- Closes the outer end of a drone's right wing and carries the detachable tip. 60 a year.
- Datum: leading edge of its outboard face, on the chord line, in mm.
- Section there: NACA, 4% camber, chord 155, thickness 21.
- Wing skins, 1.1 thick, end 24 inboard and are bonded on.
- Spar: tube 16 across, 38 aft, 6 up, ending 17 inboard.
- Tip: plug 44 × 9, 14 long, centred 74 aft, 5.5 up; one 2.9 tapping screw from below, 7 inboard.
- Aileron pin: 5 across, about 133 aft, 3.4 up. It must draw out past the rib. The aileron ends 25 inboard and its nose, 4.4 in radius about the pin, 30 inboard, short of the hinge plate. It must turn freely.
- Hinge plate: 4 thick, 27 inboard, with a tongue 18 long ahead of the pin.
- Light leads: socket 5.8 across, 21 aft, 5 up.
- Load: 10 N upward, 50 outboard. Sun and rain.

Six things meet in a section only 21 mm thick, several in blind pockets. Printing in PA12 makes them all in one piece, and painting suits the part that shows.

The outer 24 mm carry the wing's surface. Inboard of that an 11 mm tongue steps down by 1.24 mm, the skin and its glue, so the skins end flush. Ahead of the hinge the tongue is a shell with a 1.1 mm wall.

The spar's socket is 16.2 across and 18 long and ends in a stop. It stands in a solid block 20 wide, which carries the tip's load into the tube.

The plug's pocket has 0.5 mm of play and is 14.5 deep, which leaves 2.5 mm of wall behind it. The tip screw's head is sunk 1.6 mm from below, so 0.8 of its 2.4 mm stands out. Its seat should go 0.8 mm deeper, which still leaves 2.35 mm under the plug's pocket.

For the aileron pin I run a 5.5 mm hole out through the end face. The tip covers it, so taking off the tip frees the pin. The hinge's tongue has its own slot, 4.2 wide, open from below.

CAD program (build123d, mm):

```python
"""Right tip rib. x = 0 is the aircraft's middle: the outboard face lies at x = -1249, its leading edge at y = 50. y runs aft, and z up from the chord line."""

import math
from functools import cache
from build123d import *

GLUE = 0.1  # bond line
LEAD_IN = 0.5  # chamfer on spigots, seats and shaft ends
CAMBER = 0.04
ROOT_X = 219
JOINT_X = 690
PANEL_END = 1225
TIP_X = 1249
ROOT_FOIL, TIP_FOIL = (0, 287, 43), (50, 155, 21)  # leading edge, chord, thickness
TRAILING_EDGE = 2.4  # two skins thick
SKIN, SKIN_BOND, SKIN_GAP = 1.1, 0.14, 0.09
TIP_PLUG = (14, 44, 9)
TIP_PLUG_AT = (124, 5.5)
OUTER_SPAR = (88, 6)
SPAR_TUBE = (16, 14)
SPAR_END = 1232
TONGUE = 11
LEAD_AT = (22, 5)
LEAD_HOLE = 8
AILERON_X = 745
AILERON_HINGE = (217, 184)
AILERON_Z = 3.4
AILERON_R = (5.8, 4.4)
AILERON_TUBE = 5
HINGE_T = 4
HINGE_INSET = 3.2
HINGE_TONGUE = (18, -3.3, 2.7)
HINGE_GAP = 1
HINGE_PLAY = 0.5
TIP_PLAY = 0.5
CUT = Mode.SUBTRACT
FAR = 2000


def block(x0, x1, y0, y1, z0, z1):
    return Solid.make_box(abs(x1 - x0), abs(y1 - y0), abs(z1 - z0), Plane((min(x0, x1), min(y0, y1), min(z0, z1))))


def rod(d, start, end):
    way = Vector(end) - Vector(start)
    return Solid.make_cylinder(d / 2, way.length, Plane(start, z_dir=way))


def mouth(d, at, way):
    """The lead-in of a bore that starts at a face and runs along way."""
    way = Vector(way).normalized()
    return Solid.make_cone(d / 2 + 1.5 * LEAD_IN, d / 2 - LEAD_IN / 2, 2 * LEAD_IN, Plane(Vector(at) - way * LEAD_IN / 2, z_dir=way))


def pad(width, length, radius, z0, z1, x=0, y=0):
    """An upright block with round corners."""
    outline = Face(Wire.make_rect(width, length, Plane((x, y, z0))))
    return Solid.extrude(outline.fillet_2d(radius, outline.vertices()), (0, 0, z1 - z0))


def mix(a, b, share):
    return [p + (q - p) * share for p, q in zip(a, b)]


FLIP = Rot(0, 180, 0)


def foil_points(lead, chord, thick, camber, edge, wall=0, back=None):
    """A NACA four-digit section as (y, z), from the upper trailing edge round the nose to the lower; back cuts it short."""
    def skin(s):
        f = s * s
        mean = camber * chord * (1 - ((f - 0.4) / (0.4 if f < 0.4 else 0.6)) ** 2)
        half = 5 * thick * (0.2969 * abs(s) - 0.126 * f - 0.3516 * f ** 2 + 0.2843 * f ** 3 - 0.1036 * f ** 4) + edge / 2 * f
        return Vector(lead + chord * f, mean + math.copysign(half, s))
    end = 1 if back is None else math.sqrt((back - lead) / chord)
    spots = [end * (1 - k / 14) for k in range(29)]
    ways = [(skin(s + 1e-4) - skin(s - 1e-4)).normalized() for s in spots]
    return [(skin(s).X + wall * way.Y, skin(s).Y - wall * way.X) for s, way in zip(spots, ways)]


def foil_wire(points, *tail):
    curve = Edge.make_spline(points, parameters=list(range(len(points))))
    closing = [curve @ 1, *tail, curve @ 0]
    return Wire([curve, *(Edge.make_line(a, b) for a, b in zip(closing, closing[1:]))])


def wing_foil(x):
    return mix(ROOT_FOIL, TIP_FOIL, (x - ROOT_X) / (TIP_X - ROOT_X))


def wing_edge(x):
    return sum(wing_foil(x)[:2])


def aileron_axis(x):
    """The hinge's y and the aileron's nose radius at x."""
    return mix((AILERON_HINGE[0], AILERON_R[0]), (AILERON_HINGE[1], AILERON_R[1]), (x - JOINT_X) / (PANEL_END - JOINT_X))


def rear_web(x):
    hinge, radius = aileron_axis(x)
    return hinge - radius - HINGE_GAP


def wing_wire(x, wall=0, back=None, web=False):
    """The wing's section at x. With web it ends in the drafted wall ahead of the aileron."""
    back = rear_web(x) - 0.9 * wall - 0.6 if web else back
    points = [Vector(x, y, z) for y, z in foil_points(*wing_foil(x), CAMBER, TRAILING_EDGE, wall, back)]
    return foil_wire(points, *[Vector(x, back + 0.6, 0)] * web)


@cache
def wing(x0, x1, wall=0, short=0, web=False):
    """The wing from x0 to x1, wall inside its skin and ending short of its trailing edge."""
    return Solid.make_loft([wing_wire(x, wall, wing_edge(x) - short, web) for x in (x0, x1)], ruled=True)


AILERON_SWEEP = math.degrees(math.atan2(AILERON_HINGE[1] - AILERON_HINGE[0], PANEL_END - JOINT_X))
OUTER_PANEL = (JOINT_X + GLUE, PANEL_END - 2 * GLUE)
UNDER_SKIN = SKIN + SKIN_BOND
INNER_HINGE, OUTER_HINGE = (Pos(x, aileron_axis(x)[0], AILERON_Z) * Rot(0, 0, AILERON_SWEEP) for x in (AILERON_X + HINGE_INSET, PANEL_END - HINGE_INSET))


def on_hinge(x):
    return (x, aileron_axis(x)[0], AILERON_Z)


def spanwise(d, at, x0, x1):
    return rod(d, (x0, *at), (x1, *at))


def lead_way(x):
    """Where the servo's and the light's leads pass, behind the leading edge."""
    return (wing_foil(x)[0] + LEAD_AT[0], LEAD_AT[1])


def skin(panel, side, windows=()):
    web = panel == OUTER_PANEL
    with BuildPart() as shell:
        add(wing(*panel, web=web))
        add(block(0, FAR, -FAR, FAR, side * SKIN_GAP, -side * 50), mode=CUT)
        add(wing(panel[0] - 1, panel[1] + 1, SKIN, 1.2, web), mode=CUT)
        if windows:
            add(windows, mode=CUT)
    return shell.part


TIP_SCREW = (TIP_X - TIP_PLUG[0] / 2, TIP_PLUG_AT[0], -2.4)


def tip_plug(play):
    plug = pad(TIP_PLUG[2] + play, TIP_PLUG[1] + play, 3, -TIP_PLUG[0] - play, 0.5)
    return Pos(TIP_X, *TIP_PLUG_AT) * Rot(0, 90, 0) * plug.chamfer(LEAD_IN, None, plug.edges().group_by(Axis.Z)[0])


@cache
def make_tip_rib_left():
    """It closes the wing and takes the outer hinge and the tip's plug. With the tip off, the aileron's pin comes out through it."""
    x0 = PANEL_END - TONGUE
    with BuildPart() as part:
        add([wing(PANEL_END, TIP_X), wing(x0, PANEL_END, UNDER_SKIN, web=True)])
        add(wing(x0 - 1, SPAR_END, UNDER_SKIN + 1.1, 48) - block(x0 - 2, TIP_X, OUTER_SPAR[0] - 10, OUTER_SPAR[0] + 10, -20, 30), mode=CUT)
        add([spanwise(SPAR_TUBE[0] + 2 * GLUE, OUTER_SPAR, x0 - 1, SPAR_END), spanwise(LEAD_HOLE - 2, lead_way(PANEL_END), x0, TIP_X + 1), tip_plug(TIP_PLAY)], mode=CUT)
        add(rod(AILERON_TUBE + HINGE_PLAY, on_hinge(PANEL_END - 2), on_hinge(TIP_X + 2)), mode=CUT)
        add([mouth(SPAR_TUBE[0] + 2 * GLUE, (x0, *OUTER_SPAR), (1, 0, 0)),
             OUTER_HINGE * block(-HINGE_T / 2 - GLUE, HINGE_T / 2 + GLUE, -HINGE_TONGUE[0] - GLUE, 0, -20, HINGE_TONGUE[2] + GLUE)], mode=CUT)
        with Locations(Pos(*TIP_SCREW[:2], TIP_SCREW[2] - 5) * FLIP):
            CounterBoreHole(1.6, 3, 5, 10)
    return part.part


left = make_tip_rib_left()

result = mirror(left, Plane.YZ)
```
